Holds a toy robot's four AA cells (14.5 × 50.5 at most), which lie along x and are changed from below. 60,000 a year.
- Datum: mid-plane, axle (y 0), chassis floor inside (z 0); mm.
- Chassis: 2.6 screws from below at (±15, 76). The cell opening runs from y 13.1 to 71.7.
- Gearboxes, at x ±11.7 to ±30.3: lower rear rounded, radius 12.8 about y 0, z 17; they reach back to y 24 above z 26.
- Contacts: 0.4 mm plates across the cells' ends, z 0.1 to 15. Three are 24.6 wide: at +x, y 27.8 and 57; at −x, y 42.4. Two are 10 wide, at −x, y 20.5 and 64.3, with solder tags up to z 20.7. Each has a sprung tongue to catch in the wall, 1.6 wide, its end pointing down at z 4; it sits midway across the wide plates and 3.35 toward +y on the narrow ones. Their backs stand at x ±28.1.
- Door: M3 screw at (0, 8.5), reaching z 3.8, used often. Two tongues, 6 wide, at x ±7, reach y 73.3, z 1.3.
- Load: 92 g of cells in a 750 mm fall, about 70 N.

The cells drop out downward, so the box is an ABS tray turned upside down, moulded with 1.6 mm walls; only the end walls are thicker, 3.5 mm beside the contacts' pockets.

The cells lie at 14.6 mm pitch, which just takes the largest allowed. The tray is 52.8 mm long inside, and 56.2 mm between the backs of the contacts' pockets, so springs fit at one end of each cell. The roof's front and rear corners are rounded at 8.9 mm round the outer cells. That carries the box past the gearboxes with less than 1 mm to spare and keeps the cells close to the axle. Three ribs hang from the roof between the cells.

The contacts slide up into pockets in the end walls, and their tongues catch in slits, so they need no screws. The tags pass through the roof for soldering. Square upper corners on the outer pockets would leave only 0.4 mm of wall under the roof's rounding, which may not fill. These corners therefore follow the rounding and leave 0.8 mm; the plates' own corners, rounded at 1 mm, clear them by almost 0.1 mm.

The door's screw is used at every change of cells, and a thread in bare ABS would wear out. An 8 mm boss therefore takes a brass insert in a 4 mm hole. Two notches let the door's tongues in.

The part in FreeCAD (millimetres):

```python
"""Battery box, placed as in the robot: z = 0 is the ground, and the inside of the chassis floor lies at z = 21."""

import math
import FreeCAD as App
import Part
from FreeCAD import Vector

WALL = 2
DRAFT, RIB_DRAFT = 1, 0.7
SMALL, LARGE = 2.2, 2.6  # thread-forming screws
PILOT = {SMALL: 1.8, LARGE: 2.1}
BOSS = {SMALL: 4.8, LARGE: 5.6}
FLOOR = 19
CELL_PITCH = 14.6
CELL_Y = 20.5
CELL_Z = 29
BAY_HALF, BAY_WALL = 28.1, 1.6
CELL_YS = [CELL_Y + i * CELL_PITCH for i in range(4)]
BAY_Y = (CELL_YS[0] - CELL_PITCH / 2 - 0.1, CELL_YS[-1] + CELL_PITCH / 2 + 0.1)
BAY_TOP = CELL_Z + CELL_PITCH / 2 + 0.1
CONTACT_TOP = 7
CONTACT_W = 10
TAG_W = 3.4
LANCE_W = 1.6
LANCE_L = 9
LANCE_ROOT = 5
LANCE_X = {True: 0, False: 3.35}  # on a bridge and on an end contact
BAY_SCREWS = [(-15, 76), (15, 76)]
DOOR_SCREW_Y = 8.5
TONGUE_X = 7
NUT_D = 4
NUT_L = 4


def lean(height, draft=DRAFT):
    return abs(height) * math.tan(math.radians(draft))


def rect(x0, x1, y0, y1):
    return [(x0, y0), (x1, y0), (x1, y1), (x0, y1)]


def flipped(corners, side=-1):
    return [(side * x, y) for x, y in corners]


def outline(corners, grow=0):
    """A closed wire through corners (x, y) or (x, y, radius), offset outward by grow."""
    points = [Vector(c[0], c[1], 0) for c in corners]
    turn = math.copysign(1, sum(a.cross(b).z for a, b in zip(points, points[1:] + points[:1])))
    runs = []
    for i, p in enumerate(points):
        a = (p - points[i - 1]).normalize()
        b = (points[(i + 1) % len(points)] - p).normalize()
        p = p + (a + b).cross(Vector(0, 0, turn)) * (grow / (1 + a.dot(b)))
        if len(corners[i]) > 2 and corners[i][2]:
            r = max(corners[i][2] + grow * turn * math.copysign(1, a.cross(b).z), 0.2)
            half = math.acos(a.dot(b)) / 2
            runs.append((
                p - a * (r * math.tan(half)),
                p + (b - a).normalize() * (r * (1 / math.cos(half) - 1)),
                p + b * (r * math.tan(half)),
            ))
        else:
            runs.append((p,))
    edges = []
    for run, after in zip(runs, runs[1:] + runs[:1]):
        if len(run) > 1:
            edges.append(Part.Arc(*run).toShape())
        edges.append(Part.LineSegment(run[-1], after[0]).toShape())
    return Part.Wire(edges)


def pad(corners, z0, z1, draft=DRAFT, grow=0):
    """An outline at z0, extruded to z1 and narrowing by its draft."""
    start = outline(corners, grow).translated(Vector(0, 0, z0))
    end = outline(corners, grow - lean(z1 - z0, draft)).translated(Vector(0, 0, z1))
    return Part.makeLoft([start, end], True, True)


def across(corners, x0=-60, x1=60, grow=0):
    """A side outline, in y and z, extruded along x."""
    face = Part.Face(outline(corners, grow)).rotated(Vector(0, 0, 0), Vector(1, 1, 1), 120)
    return face.translated(Vector(x0, 0, 0)).extrude(Vector(x1 - x0, 0, 0))


def block(x0, x1, y0, y1, z0, z1):
    return Part.makeBox(x1 - x0, y1 - y0, z1 - z0, Vector(x0, y0, z0))


def post(at, d, z0, z1, draft, seam):
    """A round post, d across at z0, with its seam turned to the angle seam."""
    base = Vector(at[0], at[1], z0)
    cone = Part.makeCone(d / 2, d / 2 - lean(z1 - z0, draft), z1 - z0, base)
    return cone.rotated(base, Vector(0, 0, 1), seam)


def pilot(at, screw, z0, z1):
    """The cored hole in which a screw forms its thread, with a lead-in chamfer at its mouth z0."""
    r, taper = PILOT[screw] / 2, lean(z1 - z0, 0.6) / 2
    mouth = Part.makeCone(r + taper + 0.6, r + taper, 0.6, Vector(at[0], at[1], z0 - 0.3))
    hole = Part.makeCone(r + taper, r - taper, z1 - z0 - 0.3, Vector(at[0], at[1], z0 + 0.3))
    return mouth.fuse(hole)


def bay_form(inset=0):
    y0, y1, r = BAY_Y[0] - BAY_WALL, BAY_Y[1] + BAY_WALL, CELL_PITCH / 2 + BAY_WALL
    low, top, half = FLOOR + WALL, BAY_TOP + BAY_WALL, BAY_HALF + BAY_WALL
    side = across([(y0 - 0.33, low - 9), (y1 + 0.33, low - 9), (y1, top, r), (y0, top, r)], grow=-inset)
    ends = pad(rect(-half - 0.2, half + 0.2, 0, 99), low - bool(inset), top + 1, RIB_DRAFT, grow=-inset)
    return side.common(ends)


CONTACTS = [
    (1, sum(CELL_YS[:2]) / 2, True),
    (1, sum(CELL_YS[2:]) / 2, True),
    (-1, sum(CELL_YS[1:3]) / 2, True),
    (-1, CELL_YS[0], False),
    (-1, CELL_YS[3], False),
]  # end, y, bridges two cells


def lance_slits():
    """In the box's end walls, open upward; the lances stand on their floors."""
    floor = CELL_Z + LANCE_ROOT - LANCE_L - 0.1
    slits = []
    for end, y, bridge in CONTACTS:
        at = y - end * LANCE_X[bridge]
        corners = rect(BAY_HALF + 0.1, BAY_HALF + 4, at - LANCE_W / 2 - 0.4, at + LANCE_W / 2 + 0.4)
        slits.append(pad(flipped(corners, end), floor, 45, -0.6))
    return slits


def make_battery_box():
    low = FLOOR + WALL
    box = bay_form()

    # the seams of the posts lie in the walls
    posts = [post(at, BOSS[LARGE], low, low + 8.5, RIB_DRAFT, -90) for at in BAY_SCREWS]
    posts.append(post((0, DOOR_SCREW_Y), 2 * NUT_D, low, low + 7.6, RIB_DRAFT, 90))
    box = box.fuse(posts).removeSplitter()
    ribs = [pad(rect(x - 0.9, x + 0.9, BAY_Y[1], y), low, low + 7, RIB_DRAFT) for x, y in BAY_SCREWS]
    box = box.fuse(ribs).removeSplitter()

    inside = pad(rect(-BAY_HALF + 1.7, BAY_HALF - 1.7, 0, 99), low - 1, 50, RIB_DRAFT)
    box = box.cut(bay_form(BAY_WALL).common(inside))
    box = box.cut(lance_slits())

    for end, y, bridge in CONTACTS:
        half = (CONTACT_W + CELL_PITCH * bridge) / 2
        slot = pad(
            flipped(rect(BAY_HALF - 0.62, BAY_HALF + 0.18, y - half - 0.3, y + half + 0.3), end),
            low - 1, CELL_Z + CONTACT_TOP + 0.05, 0.6,
        )
        box = box.cut(bay_form(0.8).common(slot))  # the outer corners leave 0.8 under the roof's rounding
        window = rect(BAY_HALF - 3, BAY_HALF - 0.2, y - half + 1, y + half - 1)
        box = box.cut(pad(flipped(window, end), low - 1, CELL_Z + 4.5, RIB_DRAFT))
        if not bridge:
            tag = rect(-BAY_HALF - 0.15, -BAY_HALF + 2.4, y - TAG_W / 2 - 0.3, y + TAG_W / 2 + 0.3)
            box = box.cut(pad(tag, CELL_Z + 4, 45, 0.6))

    ribs = [
        pad(rect(-20, 20, y + CELL_PITCH / 2 - 0.65, y + CELL_PITCH / 2 + 0.65), BAY_TOP + 0.5, CELL_Z + 3.2)
        for y in CELL_YS[:3]
    ]
    box = box.fuse(ribs).removeSplitter()

    box = box.cut([
        block(x - 3.4, x + 3.4, BAY_Y[1] - 1, BAY_Y[1] + 3, low - 1, low + 1.6)
        for x in (-TONGUE_X, TONGUE_X)
    ])
    holes = [pilot(at, LARGE, low, low + 7) for at in BAY_SCREWS]
    holes.append(Part.makeCylinder(NUT_D / 2, NUT_L + 2, Vector(0, DOOR_SCREW_Y, low)))
    return box.cut(holes).removeSplitter()


result = make_battery_box()
Part.show(result)
```
